Welding wire, 2.4 mm thick, leaves a pair of straightening bearings and must find its own way into a contact tip when the operator inches it forward. This part bridges the distance. Measure upward from the tip's top face.

- The tip has a coned mouth that narrows to 4.2 mm.
- Around the part is a brass contact tube with an 8 mm bore, ending at 127 mm.
- The lower straightening bearing, 19 mm across, touches the wire at 153 mm. Its lowest point is at 143 mm.
- An M5 set screw in the contact tube can press on the part at 75 mm.
- The tube carries welding current and gets hot near the arc.
- The part wears and must come out upward for replacement, once the contact tube is unscrewed. Make 40 a year.

The wire will catch on any step or wide gap, so the guide is one straight tube, standing on the tip and ending just under the bearing. Brass suits the heat, and steel wire slides on it.

Its length is 141.7 mm. The top stands 15 mm above the contact tube and leaves only 11 mm of wire unguided below the bearing's contact point. The outside is 7.94 mm, a sliding fit in the 8 mm bore, and the set screw holds it.

The bore is 3.94 mm. That gives the wire 0.77 mm all round, and it is smaller than the tip's 4.2 mm, so the wire meets no edge on leaving. At the top a 1.5 mm cone opens the mouth to 6.9 mm to catch a slightly bent wire end. The guide is sawn from stock tube; only the cone needs the lathe.

CAD program (CadQuery, mm):

```python
"""Wire guide. Lines the contact tube from the straightener to the tip, on which z = 0 stands."""

import cadquery as cq

T13 = 12.7
ROLL_PLATE_Z = (-130, 50)
TIP_NECK = 15
WIRE_GUIDE_D = 7.938
WIRE_GUIDE_Z = -91
WIRE_GUIDE_BORE = WIRE_GUIDE_D - 4
NOZZLE_L = 105
NOZZLE_Z = ROLL_PLATE_Z[0] - T13
FLUX_RING_Z = NOZZLE_Z - NOZZLE_L

bore, top = WIRE_GUIDE_BORE, WIRE_GUIDE_Z - FLUX_RING_Z - TIP_NECK
guide = (
    cq.Workplane("XY")
    .circle(WIRE_GUIDE_D / 2)
    .circle(bore / 2)
    .extrude(top)
    .faces(">Z")
    .edges(cq.selectors.RadiusNthSelector(0))
    .chamfer(1.5)
)

result = guide
```
